This panel closes an upright rear corner of a van's box body. The datum is the square corner where the planes of side and rear would meet.
- It runs from 310 to 2,120 mm above the ground. A formed roof cap above follows whatever plan it takes.
- On the side it starts 210 mm forward of the datum and is held by a post over the first 20 mm, which must be flat.
- At the rear it ends 445 mm inward, at the door opening. A flat post holds it there between 380 and 420 mm.
- The tail swings out when the van leaves the kerb, so the panel stays at least 80 mm clear of the square corner.
- No outside radius is under 100 mm.
- Rain, washing and sun; 40 a year, both hands.

The simplest corner is one quarter arc. To clear the square corner by 80 mm it needs a radius of 193 mm, and then only 17 mm of flat is left for the 20 mm seat on the side post.

I split the turn in two. A 130 mm radius turns the sheet about 74°, a flat slants across the corner, and a 300 mm radius brings it square to the rear. The side keeps 28 mm of flat and the rear 112 mm, so both posts get their full bond. The nearest point is 94 mm from the square corner.

The panel is 1.9 mm aluminium 5052, laser cut and rolled. Both curves run straight up, so it needs no forming die. The same blank, turned end for end, serves the other side. It is painted with the body.

CAD program (OpenSCAD, mm):

```openscad
// Corner panel, as it stands on the left. x runs forward from the rear axle, y to the left from the van's middle.
// The square corner lies at x = -870, y = 1080; z = 0 is half way up the panel, 1215 above the ground.

$fn = 360;

SHEET = 1.9;
BOX_REAR = -870;
BOX_Y = 1080;
BOX_LOW = 310;
ROOF = 2240;
ROOF_R = 120;
EAVES = ROOF - ROOF_R;
CORNER_X = -660;
CORNER_PLAN = [[CORNER_X, BOX_Y, 0], [BOX_REAR + 85, BOX_Y, 130], [BOX_REAR, 790, 300]];
REAR_DOOR_Y = 635;

function xy(p) = [p.x, p.y];
function unit(v) = v / norm(v);
function turned(v, a) = [v.x * cos(a) - v.y * sin(a), v.x * sin(a) + v.y * cos(a)];

// The arc that rounds corner p, on the way from a to b.
function rounded(a, p, b, r) =
    let (
        u = unit(p - a),
        v = unit(b - p),
        turn = atan2(cross(u, v), u * v),
        start = p - u * r * tan(abs(turn) / 2),
        spoke = [u.y, -u.x] * r * sign(turn),
        steps = ceil(abs(turn) * $fn / 360)
    )
    [for (i = [0:steps]) start - spoke + turned(spoke, turn * i / steps)];

// A face from its corners; the third number rounds that corner.
module outline(points) {
    n = len(points);
    polygon([
        for (i = [0:n - 1])
            each points[i].z > 0
                ? rounded(xy(points[(i + n - 1) % n]), xy(points[i]), xy(points[(i + 1) % n]), points[i].z)
                : [xy(points[i])]
    ]);
}

// The section of a sheet bent to the left. The points run along its outer face, with the outside radii;
// the metal lies to their left.
module folded(points, t) {
    n = len(points);
    ways = [for (i = [0:n - 2]) unit(xy(points[i + 1]) - xy(points[i]))];
    far = [
        for (i = [0:n - 1])
            let (
                a = ways[max(i - 1, 0)],
                b = ways[min(i, n - 2)],
                across = [-a.y - b.y, a.x + b.x] * t / (1 + a * b)
            )
            [points[i].x + across.x, points[i].y + across.y, max(points[i].z - t, 0)]
    ];
    outline(concat(points, [for (i = [n - 1:-1:0]) far[i]]));
}

module panel() {
    linear_extrude(height = EAVES - BOX_LOW, center = true)
        folded(concat(CORNER_PLAN, [[BOX_REAR, REAR_DOOR_Y, 0]]), SHEET);
}

panel();
```
